Air at up to 7 bar acts on both sides of this part in a 55 mm H7 bore, 600 a year, each for ten million cycles. The cylinder floor is the datum; the roof is at 17.7 mm, and we need 8.7 mm of stroke.

- Rod, from above: guided elsewhere, 15.94 mm, its shoulder at 6.8 when down, with a pilot 8.95 mm across and 2.6 mm long. A 9x1.5 ring seals round the pilot.
- Fastener: M6x16 countersunk screw, from below.
- Bush: 22.04 mm across, hangs 1.9 mm below the roof.
- Bore seal: 50x2.5 ring.
- Upper air: a 2 mm hole in the roof, 19 mm from the axis.
- Lower air: a 2 mm hole in the wall, 2 mm above the floor. The wall is 56.5 mm across there and narrows to the 55 mm bore at 5.1 mm.
- Position: magnetic switches 37.2 mm from the axis must sense it however it is turned. Stock magnets are 6x3 mm discs.

Forces on the rod reach 1,660 N up and 1,520 N down.

Low moving mass calls for aluminium, which also lets the magnets' field through to the switches; 7075-T6 stands up to the pressure under the rod's shoulder and the screw. Two chuckings turn the rim, groove and seats, then the magnet pockets are drilled, and the piece is anodised.

The height is 17.7 − 8.7 = 9 mm. The rod is guided elsewhere, so I make the rim 54.6 mm and keep it off the bore. The 50.7 mm groove squeezes the 2.5 mm ring to 2.15 mm. It starts 4.7 mm up, so that even with the piston down the ring bears on the bore and not on the wider wall below.

Hubs 34 mm across stand 0.3 mm proud on both faces. They are the stops, and air can spread round them at once; the roof's hole lies outside the hub. A well, 23 x 2.2 mm, swallows the bush at the top. In its floor are a recess for the small ring and a seat that centres the pilot.

Ten magnets on a 42.5 mm circle, all with the same pole up, make the field nearly even all round, and 1 mm of wall remains between pocket and seal groove.

The model, in OpenSCAD:

```openscad
// Piston.

$fn = 192;

EDGE_CHAMFER = 0.3;
CLEARANCE = 6.6;  // M6
BORE = 55;
PISTON_PLAY = 0.4;
// the hubs are the stops, and let the air spread
PISTON_H = 9;
PISTON_HUB = 34;
HUB_RISE = 0.3;
// in the piston's crown; it takes the bush's end when the piston is at the top
WELL_D = 23;
WELL_DEPTH = 2.2;
PILOT_D = 9;
PILOT_DEPTH = 2.8;
PISTON_SINK = 14;
MAGNETS = 10;
MAGNET_D = 6;
MAGNET_PCD = 42.5;
MAGNET_DEPTH = 3.1;
GLUE_GAP = 0.1;
PISTON_GROOVE_D = 50.7;
PISTON_GROOVE_W = 3;
PISTON_GROOVE_Z = 4.7;
HUB_GROOVE_D = 13;
HUB_GROOVE_DEPTH = 1.15;
eps = 0.01;

r = (BORE - PISTON_PLAY) / 2;
hub = PISTON_HUB / 2;
well = WELL_D / 2;
crown = PISTON_H - HUB_RISE;
floor_z = PISTON_H - WELL_DEPTH;
groove_top = PISTON_GROOVE_Z + PISTON_GROOVE_W;

module body() {
    rotate_extrude()
        polygon([
            [0, 0], [hub, 0], [hub + HUB_RISE, HUB_RISE],
            [r - EDGE_CHAMFER, HUB_RISE], [r, HUB_RISE + EDGE_CHAMFER],
            [r, PISTON_GROOVE_Z], [PISTON_GROOVE_D / 2, PISTON_GROOVE_Z],
            [PISTON_GROOVE_D / 2, groove_top], [r, groove_top],
            [r, crown - EDGE_CHAMFER], [r - EDGE_CHAMFER, crown],
            [hub + HUB_RISE, crown], [hub, PISTON_H],
            [well + EDGE_CHAMFER, PISTON_H], [well, PISTON_H - EDGE_CHAMFER],
            [well, floor_z], [0, floor_z]
        ]);
}

// A round pocket, sunk from the face at height z
module pocket(d, depth, z) {
    translate([0, 0, z - depth])
        cylinder(h = depth + eps, d = d);
}

// Screw hole with a 90 degree countersink in the underside
module screw_hole() {
    translate([0, 0, -eps]) {
        cylinder(h = PISTON_H, d = CLEARANCE);
        cylinder(h = PISTON_SINK / 2 + eps, r1 = PISTON_SINK / 2 + eps, r2 = 0);
    }
}

difference() {
    body();

    // In the well's floor: the hub seal's recess and the seat of the rod's pilot
    pocket(HUB_GROOVE_D, HUB_GROOVE_DEPTH, floor_z);
    pocket(PILOT_D, PILOT_DEPTH, floor_z);

    screw_hole();

    for (k = [0 : MAGNETS - 1])
        rotate([0, 0, k * 360 / MAGNETS])
            translate([MAGNET_PCD / 2, 0, 0])
                pocket(MAGNET_D + GLUE_GAP, MAGNET_DEPTH, crown);
}
```
